We need a folding propeller blade for the two rotors of a spraying drone that turn anticlockwise, seen from above. Two blades make a propeller, so it is 2,400 a year.

Datum: the blade's pivot, 32 mm from the rotor's axis. It turns on a steel bush 7.96 mm across, between two plastic washers 16 mm across that stand 8 mm apart. Hub and bridge plate lie beyond the washers, each 1.6 mm or more away, and the blade has to swing in between them by about 145 degrees. The tip must stay within 450 mm of the rotor's axis, as the next rotor is close.

A propeller has to lift 81 N at about 2,900 rpm on 3 N m, and 150 N at 3,900 rpm. It meets dust, pesticide and the odd maize leaf, and owners will break some.

Blades get broken, so they must be cheap and alike: PA6-GF30, injection moulded. The tip is 387 mm from the pivot, which makes an 838 mm propeller and stays inside the limit.

Low in the blade the pitch is 18 degrees, falling to 7 at the tip, where the air meets it faster. The chord is widest, 67.6 mm or 65 seen from above, at 118 mm out. Thickness falls from 5.8 to 1.5 mm, and the edges stay 0.9 mm so that the mould fills.

At 3,900 rpm a blade of about 68 g pulls 2.1 kN. The eye is 30 mm across and 5.4 mm thick, with an 8 mm boss between the washers. Beside the hole that leaves 137 mm², or 15 MPa on average, with more at the hole's edge. A solid tongue carries the eye's section on into the blade.

The eye is gated in its middle and the 8.2 mm hole drilled there, so no weld line crosses the pull.

CAD program (build123d, mm):

```python
"""Blade CCW."""

import functools
import math
from build123d import *

BLADE_L = 387
BLADE_ROOT_D = 30
BLADE_ROOT_T = 8
BLADE_BORE = 8.2
BLADE_BOSS, BLADE_EYE_T = (15, 16), 5.4  # the boss stands out alike on both faces of the eye
BLADE = [  # from the pivot: span, leading edge, trailing edge, thickness, pitch
    (8.5, 11.5, -11.5, 5, 0), (22, 12.5, -14, 5.8, 5), (36, 13, -19, 5.7, 13), (56, 14.5, -26, 5, 18), (84, 18, -37, 4.3, 18),
    (118, 21, -44, 4.1, 16), (154, 21.5, -40, 3.8, 14), (192, 21, -33, 3.5, 12.5), (230, 20, -27, 3.1, 11), (268, 19, -23.5, 2.8, 10),
    (305, 17, -21, 2.4, 9), (337, 15, -18, 2.1, 8), (365, 12, -14, 1.8, 7.5), (BLADE_L, 8, -9, 1.5, 7)]
BLADE_EDGE, CAMBER = 0.9, 0.04  # edges blunt enough to fill
BLADE_TONGUE = [(6, 24, 5), (16, 21, 5.5), (28, 13, 5.7), (46, 3, 3)]  # span, width, thickness: the solid eye runs out into the blade


def tan(angle):
    return math.tan(math.radians(angle))


def outline(points, z=0, grow=0, r=0):
    """A closed wire through corners (x, y) or (x, y, radius), moved outward by grow."""
    if sum(a[0] * b[1] - a[1] * b[0] for a, b in zip(points, points[1:] + points[:1])) < 0:
        points = points[::-1]
    corners = []
    for a, b, c in zip(points[-1:] + points[:-1], points, points[1:] + points[:1]):
        u, v = Vector(b[0] - a[0], b[1] - a[1]).normalized(), Vector(c[0] - b[0], c[1] - b[1]).normalized()
        turn = math.atan2(u.cross(v).Z, u.dot(v))
        tip = Vector(b[0], b[1], z) + Vector(u.Y + v.Y, -u.X - v.X) * (grow / (1 + u.dot(v)))
        radius = b[2] if len(b) > 2 else r
        radius = radius and max(radius + grow * math.copysign(1, turn), 0.8)
        run = radius * abs(math.tan(turn / 2))
        corners.append((tip - u * run, tip + (v - u).normalized() * (radius / math.cos(turn / 2) - radius), tip + v * run) if radius else (tip,))
    edges = []
    for here, there in zip(corners, corners[1:] + corners[:1]):
        edges += [Edge.make_three_point_arc(*here)] if len(here) == 3 else []
        edges.append(Edge.make_line(here[-1], there[0]))
    return Wire(edges)


def section(profile, axis="Z"):
    """The half section of a round piece, from (radius, place along the axis) with an optional corner radius."""
    face = Face(outline(list(profile)))
    return Plane.XZ * face if axis == "Z" else Plane((0, 0, 0), x_dir=(0, 1, 0), z_dir=(0, 0, -1)) * face


def camber_line(row):
    """Points (y, z, half thickness) from the leading edge to the trailing edge."""
    span, lead, trail, thick, pitch = row
    arch = CAMBER * (lead - trail) * min(pitch / 7, 1)
    return [(y, y * tan(pitch) + arch * (4 * t * (1 - t) - 0.6), BLADE_EDGE / 2 + (thick - BLADE_EDGE) / 2 * 2.6 * math.sqrt(t) * (1 - t))
            for t in (0, 0.04, 0.13, 0.3, 0.5, 0.75, 1) for y in [lead + t * (trail - lead)]]


def aerofoil(row):
    top, bottom = ([Vector(row[0], y, z + s * half) for y, z, half in camber_line(row)] for s in (1, -1))
    steps = list(range(len(top)))
    return Wire([Edge.make_spline(top, parameters=steps), Edge.make_line(top[-1], bottom[-1]), Edge.make_spline(bottom[::-1], parameters=steps), Edge.make_line(bottom[0], top[0])])


@functools.cache
def make_blade_ccw():
    r, h = BLADE_ROOT_D / 2, BLADE_ROOT_T / 2
    face = [(BLADE_BORE / 2, h), (BLADE_BOSS[0] / 2, h), (BLADE_BOSS[1] / 2, BLADE_EYE_T / 2), (r - 0.2, BLADE_EYE_T / 2)]
    with BuildPart() as blade:
        revolve(section([(x, -z) for x, z in face] + [(r, 0)] + face[::-1]), Axis.Z)
        add(Solid.make_loft([aerofoil(row) for row in BLADE]))
        add(Solid.make_loft([Wire.make_ellipse(width / 2, thick / 2, Plane.YZ.offset(span)) for span, width, thick in BLADE_TONGUE]))
    return blade.part


result = make_blade_ccw()
```
